Please design the front end of a 25 mm round gearbox for a small drive wheel; we need 100,000 a year. Datum: the outer face, with depth counted inward and x, y from the output axis.

- A flat bracket covers the outer face. Its two M3 screws enter 3.5 mm at (±8.5, 0).
- The output bush, 7.04 mm across, is pressed in from inside; its 8 mm flange bears at depth 3.
- Two steel gear pins, 2.02 mm, stand at (5.70, ±3.04) and start at depth 1.4. They must be held fast. Gears and spacers on them stop at depth 3.7.
- The cup behind has its rim at depth 4.5 and a 23.5 mm register 1.65 mm deep. It must run true with the bush.
- Two M2 × 18 pan-head screws, heads 4 × 1.6 mm, pass at (0, ±9) and end at depth 20.

With the wheel blocked, the bush takes up to 95 N sideways and a pin up to 90 N.

The bush, the pins and the cup must agree in position, so I cast the shape in zinc and cut every fit from the inside in one set-up. The volume pays for the die.

The plate is a shallow dish: a 3 mm floor for the bush flange, a rim to depth 4.5, and bosses to 3.7 where the gears stop and the threads need length. The pilot is milled to 23.47 mm, 0.03 mm under the cup's register, and is 1.5 mm high.

The pin holes are reamed to 2 mm, so the pins are 0.02 mm tight over a hole 2.3 mm deep. They are blind, with a 1.9 mm pilot hole going 0.6 mm further to leave room for trapped air; 0.8 mm of skin remains in front.

The long screws' heads sit in recesses 2 mm deep, 0.4 mm below the face, so the bracket lies flat. Under each head 1.7 mm of metal carries the clamping force.

The model, in CadQuery:

```python
"""Front plate. Its outer face lies on z = 0 and it opens toward -z, so a depth of 3 is z = -3."""

from math import acos, cos, degrees, radians, sin, tan
import cadquery as cq

RUN = 0.03  # the pilot is so much under the cup's register
LEAD = 0.3  # lead-in chamfer
SMALL_LEAD = 0.15
DRAFT = 1
CORE_DRAFT = 3
M3 = 3
MOUNT_PITCH = 17
MODULE = 0.38
MOTOR_TEETH = 12
PINION_TEETH = 10
WHEEL_TEETH = 22
PIN_D = 2
PIN_Z = -1.4
PIN_R = MODULE * (MOTOR_TEETH + WHEEL_TEETH) / 2
PIN_PITCH = MODULE * (PINION_TEETH + WHEEL_TEETH) / 2
PIN_ANGLE = 90 - degrees(acos(PIN_PITCH / 2 / PIN_R))
BOX_D = 25
FRONT_L = 4.5
RING_BORE = 21
PILOT_D, PILOT_H, PILOT_STOCK = 23.5, 1.5, 0.3  # the front plate's pilot centres the cup, which holds the output shaft's second bearing, in line with the bush; pin B passes through the cup and clocks it
FRONT_FLOOR = 3
FLOOR_R = 0.4
PIN_BOSS_D = 4.2
MOUNT_BOSS_D = 5.6
FRONT_BOSS_Z = -3.7
PIN_PILOT, PIN_PILOT_L = 1.9, 0.6  # the pins stand between blind holes, with room for air under them
TIE_R = 9
TIE_HOLE = 2.4
TIE_RECESS_D = 4.4
TIE_RECESS = 2
TIE_BOSS_D = 6.4
REAM_STOCK = 0.3
BUSH_D = 7
PIN_A = (PIN_R * cos(radians(PIN_ANGLE)), -PIN_R * sin(radians(PIN_ANGLE)))
PIN_B = (PIN_A[0], -PIN_A[1])
TIES = [(0, TIE_R), (0, -TIE_R)]
MOUNTS = [(MOUNT_PITCH / 2, 0), (-MOUNT_PITCH / 2, 0)]


def lean(height, angle=DRAFT):
    """What a drafted wall moves sideways over its height."""
    return abs(height) * tan(radians(angle))


def cones(places, z, radius, end_radius, height):
    """Truncated cones that start at z and go up, or down if the height is negative."""
    cone = cq.Solid.makeCone(radius, end_radius, abs(height), cq.Vector(0, 0, z), cq.Vector(0, 0, height))
    return cq.Workplane("XY").pushPoints(places).eachpoint(lambda loc: cone.moved(loc), True)


def lead_in(places, z, diameter, size=SMALL_LEAD):
    """Chamfers for the mouths, at z, of holes that open toward -z."""
    return cones(places, z, diameter / 2 + size, diameter / 2, size)


def plate_section(bore, floor, length, spigot, height, lead=LEAD):
    """A shallow dish with a spigot for the cup. Its outer face lies on z = 0, and it opens toward +z."""
    r, top = BOX_D / 2, length + height
    return [(bore / 2, 0), (r - lean(length) - SMALL_LEAD, 0), (r - lean(length), SMALL_LEAD), (r, length - SMALL_LEAD), (r - SMALL_LEAD, length),
            (spigot / 2, length), (spigot / 2 - lean(height), top - lead), (spigot / 2 - lead, top),
            (RING_BORE / 2 + lean(top - floor, CORE_DRAFT), top), (RING_BORE / 2, floor), (bore / 2 + lean(floor, CORE_DRAFT), floor)]


def front_plate_casting():
    dish = plate_section(BUSH_D - 2 * REAM_STOCK + 0.1, FRONT_FLOOR, FRONT_L, PILOT_D + 2 * PILOT_STOCK, PILOT_H, LEAD + PILOT_STOCK)
    casting = (
        cq.Workplane("XZ")
        .polyline([(r, -z) for r, z in dish])
        .close()
        .revolve(360, (0, 0, 0), (0, 1, 0))
        .edges()
        .filter(lambda e: e.geomType() == "CIRCLE" and abs(e.radius() - RING_BORE / 2) < 1e-4)
        .fillet(FLOOR_R)
    )
    boss_h = FRONT_BOSS_Z + FRONT_FLOOR
    for places, diameter in (([PIN_A, PIN_B], PIN_BOSS_D), (TIES, TIE_BOSS_D), (MOUNTS, MOUNT_BOSS_D)):
        casting = casting.union(cones(places, -FRONT_FLOOR, diameter / 2, diameter / 2 - lean(boss_h, CORE_DRAFT), boss_h))
    return casting.cut(cones(TIES, 0, TIE_RECESS_D / 2 + lean(TIE_RECESS, CORE_DRAFT), TIE_RECESS_D / 2, -TIE_RECESS))


pilot_stock = (
    cq.Workplane("XY")
    .workplane(offset=-FRONT_L)
    .circle(BOX_D / 2)
    .circle((PILOT_D - RUN) / 2)
    .extrude(-PILOT_H)
)
pin_holes = cq.Workplane("XY").workplane(offset=PIN_Z).pushPoints([PIN_A, PIN_B])

plate = (
    front_plate_casting()
    .cut(pilot_stock)
    .faces(">Z")
    .workplane(origin=(0, 0, 0))
    .hole(BUSH_D)
    .pushPoints(MOUNTS)
    .hole(M3)
    .pushPoints(TIES)
    .hole(TIE_HOLE)
    .cut(lead_in([(0, 0)], -FRONT_FLOOR, BUSH_D, LEAD))
    .cut(lead_in([PIN_A, PIN_B], FRONT_BOSS_Z, PIN_D))
    .cut(pin_holes.circle(PIN_D / 2).extrude(-FRONT_L, combine=False))
    .cut(
        cq.Workplane("XY")
        .workplane(offset=PIN_Z)
        .pushPoints([PIN_A, PIN_B])
        .circle(PIN_PILOT / 2)
        .extrude(PIN_PILOT_L)
    )
)

result = plate
```
